The electronics bay of an outdoor robot closes with a hinged lid that needs a seal; 200 a year.

The bay's rim is the bare top edge of a welded sheet tub, 534 x 364 outside, with end walls 2.5 thick and side walls 3. With the lid latched, its flat underside is 7.5 above the rim. The lid has a skirt, 581 x 378 inside, with corners of R38 at the front and R23 at the rear. The rim's centre lies 4.5 behind the skirt's.

A water hose pulls on a boom fixed to the lid and can lift the lid's edge by up to 2.7 mm. The bay must stay tight to IP65 then too. The lid is black and stands in full sun. The seal should stay on the lid when it opens.

The seal must still press when the gap grows from 7.5 to 10.2 mm. Foam 12 thick is squeezed 4.5 when the lid is latched and keeps 1.8 with the edge lifted. That remainder also has to cover the set that foam takes over the years, so closed-cell foam with low set is the grade to order.

A thin wall edge bites into the foam, so the strip is 12 wide and centred on the wall: 6 mm to each side covers a lid that closes a little off line. That makes a frame of 543.5 x 373 outside and 519.5 x 349 inside. R8 outer corners keep it clear of the skirt's R38.

It is cut in one piece with a steel-rule die, which is cheap enough for 200 a year. A frame made of strips would have four joints, each a possible leak. Its flat top is glued to the lid.

CAD program (CadQuery, mm):

```python
"""Hatch gasket."""

import cadquery as cq

BAY_X = 267
TUB_T = 2.5
TUB_SIDE_T = 3
TUB_Y = 182
GASKET_W, GASKET_T = 12, 12  # squeezed 4.5; the boom's 32 N m lifts the hatch's edge 2.7 at most

length, width = 2 * BAY_X - TUB_T, 2 * TUB_Y - TUB_SIDE_T
opening = (
    cq.Workplane("XY")
    .rect(length - GASKET_W, width - GASKET_W)
    .extrude(GASKET_T)
    .edges("|Z")
    .fillet(2)
)
gasket = (
    cq.Workplane("XY")
    .rect(length + GASKET_W, width + GASKET_W)
    .extrude(GASKET_T)
    .edges("|Z")
    .fillet(8)
    .cut(opening)
)

result = gasket
```
